At the tail of a small tracked vehicle, this part holds the two hinges of the hood and carries a 200 × 28 mm name label. Its datum lies at the height of the body seam, on the centre plane, flush with the top edge of the hull's outer tail face; that edge is 10 mm below the seam, and from there down the face leans forward by 6°. The hinge axis lies 7.5 mm aft and 7.25 mm below the datum. Two steel straps, 40 mm wide, come over the top at 92 mm each side and end in knuckles 11.3 mm across on 6 × 70 mm spring pins; they turn 50°. Screws of 4.8 mm come from inside the hull, 31 mm below the seam, at 81 and 103 mm each side. Rubber rails end 140.5 mm from the centre. Each hinge bears up to 150 N, in snow at –40 °C. Ten a year.

Ten caps a year cannot pay for a mould, and the back has to follow a leaning hull while bores run across. Powder-printed PA12 gives all of that in one piece.

The cap is 280 mm wide and 73 mm high, and fills the gap between the rails. Its outer edges are rounded at 10 mm. Two slots, 41 mm wide, open upward for the knuckles with 0.5 mm of play. Without an outlet each is a cup almost 10 mm deep, where melt water freezes round the knuckle. So a notch 6 mm wide runs through each slot's 2.35 mm outer wall, down to the slot's floor; only what clings in the play can still freeze.

The 6 mm pin bores start at the ends of the cap and stop 57 mm from the centre. Pins go in from the sides, and grip their bores by their own spring. The rails alone stop a loose pin only after 13.5 mm, with 1 mm of it left in the inner side of the slot, so a short spring pin, 6 × 12 mm, follows each into its bore as a plug. That leaves 1.5 mm of travel. Beside each slot a pin bears on at least 13 mm; at 75 N that is under 1 MPa.

Four 3.8 mm pilot holes, 13 mm deep, take the screws without breaking through the front. Between them two pockets from behind save powder, and leave a 4 mm front wall. A field 210 × 30 mm is sunk 1 mm for the label, which leaves 3 mm there.

The model, in CadQuery:

```python
"""Tail cap, in the vehicle's own frame: +x is forward, z is up, and the brief's datum lies at (-800, 0, 555)."""

import math
import cadquery as cq


def sin(degrees):
    return math.sin(math.radians(degrees))


def cos(degrees):
    return math.cos(math.radians(degrees))


def tan(degrees):
    return math.tan(math.radians(degrees))


SEAM_Z = 555
SEAM = [(-800, 140, 35), (-604, 287, 300)]  # half outline at the tail: x, y, corner radius
TAIL_X = SEAM[0][0]
HULL_LEAN = 6
HULL_TOP = 545
CAP_HALF, CAP_OUT, CAP_Z, CAP_R = 140, 16, (482, SEAM_Z), 10
CAP_SCREW_Z = 524
STRAP_Y = 92
STRAP_W = 40
STRAP_T = 2.5
STRAP_HOLES = 11
STRAP_DOWN = 1.6
KNUCKLE_BORE = 6.3
KNUCKLE_PLAY = 0.5
HINGE_PIN = (6, 70)
STRAP_LOW = SEAM_Z - STRAP_DOWN - STRAP_T
HINGE_X = TAIL_X - 7.5
HINGE_Z = STRAP_LOW - KNUCKLE_BORE / 2
CAP_SCREWS = [(y + k * STRAP_HOLES, 0) for y in (-STRAP_Y, STRAP_Y) for k in (-1, 1)]


def hull_tail(z, play):
    """The outline of the hull's tail at a height of its leaning wall, grown by play square to the wall."""
    (x0, y0, radius), (x1, y1, _) = SEAM
    turn = math.degrees(math.atan2(x1 - x0, y1 - y0))  # from the stern to the side
    grown = play / cos(HULL_LEAN)
    distance = (HULL_TOP - z) * tan(HULL_LEAN) - grown
    r = radius + grown
    reach = r * tan(turn / 2)
    x, y = x0 + distance, y0 - distance * tan(turn / 2)

    start = (x, y - reach)
    middle = (x + r - r * cos(turn / 2), y - reach + r * sin(turn / 2))
    end = (x + reach * sin(turn), y + reach * cos(turn))
    far = (x + 120 * sin(turn), y + 120 * cos(turn))  # well forward of the cap
    return (
        cq.Workplane("XY", origin=(0, 0, z))
        .moveTo(far[0], -far[1])
        .lineTo(end[0], -end[1])
        .threePointArc((middle[0], -middle[1]), (start[0], -start[1]))
        .lineTo(*start)
        .threePointArc(middle, end)
        .lineTo(*far)
        .close()
        .val()
    )


low, high = CAP_Z
cap = (
    cq.Workplane("XY", origin=(TAIL_X - CAP_OUT, 0, low))
    .box(46, 2 * CAP_HALF, high - low, centered=(False, True, False))
    .edges("not >X")
    .fillet(CAP_R)
)

hull = cq.Solid.makeLoft([hull_tail(470, 0.05), hull_tail(560, 0.05)], True)
cap = cap.cut(cq.Workplane(obj=hull))

# field for the name
cap = cap.cut(
    cq.Workplane("XY", origin=(TAIL_X - CAP_OUT, 0, (low + high) / 2 - 6)).box(2, 210, 30)
)

pockets = (
    cq.Workplane("XY", origin=(TAIL_X - CAP_OUT + 4, 0, low + 8))
    .pushPoints([(0, -34), (0, 34)])
    .box(30, 64, HINGE_Z - low - 18, centered=(False, True, False))
)
cap = cap.cut(pockets)

room = KNUCKLE_BORE / 2 + STRAP_T + KNUCKLE_PLAY
knuckles = cq.Workplane("XY", origin=(HINGE_X - room, 0, HINGE_Z - room)).pushPoints(
    [(0, -STRAP_Y), (0, STRAP_Y)]
)
cap = cap.cut(
    knuckles.box(30, STRAP_W + 2 * KNUCKLE_PLAY, 30, centered=(False, True, False), combine=True)
)
# melt water leaves through the outer wall
drains = (
    cq.Workplane("XY", origin=(HINGE_X - room, 0, HINGE_Z - room))
    .pushPoints([(0, -STRAP_Y), (0, STRAP_Y)])
    .box(10, 6, 30, centered=(True, True, False))
)
cap = cap.cut(drains)

# a plug follows each pin, and the rub rail's ends shut both in
pins = (
    cq.Workplane("XZ", origin=(HINGE_X, -(STRAP_Y - HINGE_PIN[1] / 2), HINGE_Z))
    .circle(HINGE_PIN[0] / 2)
    .extrude(CAP_HALF)
    .mirror("XZ", union=True)
)
cap = cap.cut(pins)

# The hull's outside, behind the tail cap; z points out
cap_seat = cq.Plane(
    origin=(TAIL_X + (HULL_TOP - CAP_SCREW_Z) * tan(HULL_LEAN), 0, CAP_SCREW_Z),
    xDir=(0, -1, 0),
    normal=(-cos(HULL_LEAN), 0, -sin(HULL_LEAN)),
)
screws = (
    cq.Workplane(cap_seat)
    .workplane(offset=-1)
    .pushPoints(CAP_SCREWS)
    .circle(3.8 / 2)
    .extrude(14)
)
cap = cap.cut(screws)

result = cap
```
